Each end cover of a robot is an ABS shell that slides on over a steel floor. At the middle of its end skirt something must take two floor screws and hold the cover's half of a plug-in connector. Datum: the floor's top at the skirt's inner face, on the centreline.
- The skirt leans inward by 1° as it rises.
- Two M4 screws come up through the floor at x = ±60, 9 mm from the skirt.
- The connector's flange, 92 × 16 mm, stands upright 15 mm from the skirt, with its middle 9 mm above the floor. It has two holes for 2.9 mm tapping screws, 80 mm apart, and must stay aligned with the floor's half.
- Steel bars stand at x = ±90.
- A bumper outside the skirt can press with 360 N.
- Needed: 300 a year.

The connector only meets its other half if it sits true to the floor screws, so one block holds both. I saw it from ABS, which glues well to an ABS skirt, and drill it; the shape needs no mould.

It is 150 mm long, which takes in both screws and stays 15 mm clear of each steel bar. It stands 16 mm high and 15 mm deep at the foot. The back is sawn at 1°, so it lies flat on the leaning skirt and the front stays upright for the connector. The glued face is about 2,400 mm², over which 360 N is 0.15 MPa.

Two 5 mm holes from below, 9 mm from the back, take melted-in M4 inserts, since threads cut in ABS would wear each time the cover comes off. Two 2.3 mm pilot holes, 80 mm apart and 9 mm up, take the connector's screws. They lie 20 mm inboard of the insert holes and don't meet them.

The model, in CadQuery:

```python
"""Plug block."""

import math
import cadquery as cq

PILOT = {2.2: 1.7, 2.9: 2.3}
INSERT_D = {3: 4, 4: 5}
COVER_DRAFT = 1  # the skirts lean in to leave the forming tool
BLOCK_W, BLOCK_H, BLOCK_L, BLOCK_HOLE = 30, 16, 15, 9  # glued inside the skirts
BLOCK_X = 60
DRAWER_Z = 56
DRAWER_HOLES = 80
FLOOR_Z = 47


def tan(angle):
    return math.tan(math.radians(angle))


def mirrored(half):
    """A whole outline from its half at +x."""
    return [*half, *((-x, y) for x, y in reversed(half) if x)]


def block_bar(width):
    """Its back leans with the skirt."""
    return (
        cq.Workplane("YZ")
        .polyline([(0, 0), (BLOCK_L, 0), (BLOCK_L, BLOCK_H), (BLOCK_H * tan(COVER_DRAFT), BLOCK_H)])
        .close()
        .extrude(width / 2, both=True)
    )


block = (
    block_bar(2 * BLOCK_X + BLOCK_W)
    .copyWorkplane(cq.Workplane("XY", origin=(0, 0, BLOCK_H)))
    .pushPoints(mirrored([(BLOCK_X, BLOCK_HOLE)]))
    .hole(INSERT_D[4])
    .copyWorkplane(cq.Workplane("XZ"))
    .pushPoints(mirrored([(DRAWER_HOLES / 2, DRAWER_Z - FLOOR_Z)]))
    .hole(PILOT[2.9])
)

result = block
```
